- Rear body of a 230 V, 32 A mains plug: the hand holds it, it covers the live terminals and passes a 100 N pull on the lead to the pin shroud.
- Datum: rear face of the shroud's 68 mm flange. Lengths run toward the lead.
- Shroud: M50 x 1.5 spigot, 10 mm long. A 2.2 mm screw, 30.2 mm off the axis, must lock the joint up to 40° either side of where the thread should tighten.
- Terminals: within 45 mm across, up to 24 mm.
- Cable nut: M42 x 1.5 from 71 mm; ahead of it a skirt of 46.6 mm bore from 66 mm.
- Cable clamp: 39 mm flange seated at 81 mm, two 3.4 mm holes 32 mm apart. It mustn't turn.
- Grommet: cone, 16 mm across at 72 mm, 23 mm at 81 mm.
- Outlet's lid: needs a lug 3.5 mm wide, 35.5 mm off the axis at 28 mm, nominally 90° clockwise from the screw, seen from the lead.
- Outdoors, -30 to +50 °C, IP44; 20,000 a year.

The pull is small for a part this size. Under the M42 thread about 190 mm² remains, so 100 / 190 = 0.5 MPa. Unfilled PA6 carries that without glass fibre; the V0 grade is there because the part encloses live terminals.

It is injection moulded with walls of about 2.7 mm, the inside following the outside, except behind the M50 thread. An unscrewing core forms that thread, and its tip must come out through the crests, which leave only 50 - 1.08 x 1.5 = 48.4 mm. With a 2.7 mm wall the bore behind the thread would be about 50 mm wide and trap the core, so it steps in to 48.2 mm right behind the 12 mm of thread. The wall there is up to 3.8 mm thick, which lengthens the cooling, and thins to 2.7 mm at the neck. The M42 thread and the lid's lug are undercuts, so two splits form the outside and meet on the lug.

- **Front joint:** 12 mm of thread takes the 10 mm spigot, so the flanges meet before the thread runs out. The locking screw passes an 80° slot, which covers 1.5 x 80 / 360 = 0.33 mm of variation in where the thread tightens.
- **Neck:** it narrows from 55.6 to 43 mm, so the nut's skirt passes over it.
- **Rear end:** a funnel turns the clamp's push on the grommet into pressure on the lead. Two 3 mm pegs stop the clamp from turning with the nut and twisting the lead.

The part in CadQuery (millimetres):

```python
"""Plug grip. z runs from the plug's mouth toward the lead; the brief's datum is at z = 50."""

from math import radians, tan
import cadquery as cq

PLUG_FLANGE_R, PLUG_SEAM, GRIP_R, NECK_R, GRIP_END, LUG_W = 34, 50, 27.8, 21.5, 131, 3.5
NUT_FOOT = 116
GRIP_THREAD, NUT_THREAD, SPIGOT_END, PLUG_WALL = 50, 42, 60, 2.5
FUNNEL = ((8, 122), (11.5, GRIP_END))  # the grommet's seat
COLLET_PEGS = [(0, -16), (0, 16)]
PEG = 3
GRIP_SCREW, GRIP_FLANGE, GRIP_SLOT = (0, 30.2), PLUG_SEAM + 3.1, 80  # locks the grip up to 40° either side of where its thread should tighten


def level(z):
    return cq.Workplane("XY", origin=(0, 0, z))


def post(spots, d, root, tip, draft=0.0):
    """Round posts along z, d across at the tip and wider toward the root."""
    h = tip - root
    return level(root).pushPoints(spots).circle(d / 2 + abs(h) * tan(radians(draft))).extrude(h, taper=draft)


shoulder, neck, (throat, seat) = 68, 102, FUNNEL
room, narrow = GRIP_THREAD / 2, NECK_R - 2.7
past = room - 0.9  # the bore behind the M50 thread: inside its crests, so that the unscrewing core comes out
up, down = [(-0.02, 1), (-0.02, 1)], [(0.02, -1), (0.02, -1)]

# lug for the wall socket's lid
lug = (
    cq.Workplane("XZ")
    .polyline([(25.5, 70.5), (35.5, 78), (34.5, 83), (32.5, 83), (31, 81.5), (23, 82)])
    .close()
    .extrude(LUG_W / 2, both=True, taper=3)
)
for side in (-1, 1):
    lug = lug.cut(
        cq.Workplane("XZ")
        .workplane(offset=side * LUG_W / 2)
        .polyline([(28, 74), (33.8, 78.5), (33.5, 80.3), (28, 80.3)])
        .close()
        .extrude(-side * 0.6)
    )

shell = (
    cq.Workplane("YZ")
    .polyline([
        (past - 0.1, shoulder), (past, SPIGOT_END + 2), (room, SPIGOT_END + 2), (room, PLUG_SEAM), (PLUG_FLANGE_R - 1, PLUG_SEAM),
        (PLUG_FLANGE_R - 0.3, PLUG_SEAM + 0.7), (PLUG_FLANGE_R - 0.3, PLUG_SEAM + 2.3), (PLUG_FLANGE_R - 1, PLUG_SEAM + 3),
        (GRIP_R, GRIP_FLANGE), (GRIP_R, shoulder),
    ])
    .spline([(GRIP_R, shoulder), (NECK_R, neck)], tangents=up)
    .polyline([
        (NECK_R, neck), (NECK_R, NUT_FOOT + 1), (NUT_THREAD / 2, NUT_FOOT + 2), (NUT_THREAD / 2, GRIP_END), seat, throat,
        (throat[0] + PLUG_WALL, throat[1]), (seat[0] + 1.5, GRIP_END - PLUG_WALL), (narrow - 0.5, GRIP_END - PLUG_WALL), (narrow, neck),
    ])
    .spline([(narrow, neck), (past - 0.1, shoulder)], tangents=down)
    .close()
    .revolve(360, (0, 0), (0, 1))
)

# curved slot with round ends, narrowing upward
mid, wide = GRIP_SCREW[1], 2.4 / 2
slim = wide - (GRIP_FLANGE - PLUG_SEAM) * tan(radians(0.5))
slot = (
    cq.Workplane("YZ")
    .polyline([(mid - wide, PLUG_SEAM), (mid + wide, PLUG_SEAM), (mid + slim, GRIP_FLANGE), (mid - slim, GRIP_FLANGE)])
    .close()
    .revolve(GRIP_SLOT, (0, 0), (0, 1))
    .rotate((0, 0, 0), (0, 0, 1), -GRIP_SLOT / 2)
)
slot_end = (
    cq.Workplane("YZ")
    .polyline([(mid, PLUG_SEAM), (mid + wide, PLUG_SEAM), (mid + slim, GRIP_FLANGE), (mid, GRIP_FLANGE)])
    .close()
    .revolve(180, (mid, 0), (mid, 1))
    .rotate((0, 0, 0), (0, 0, 1), GRIP_SLOT / 2)
)
slot = slot.union(slot_end).union(slot_end.mirror("YZ"))

grip = lug.union(shell).union(post(COLLET_PEGS, PEG, GRIP_END, GRIP_END + 3, 1)).cut(slot)

result = grip
```
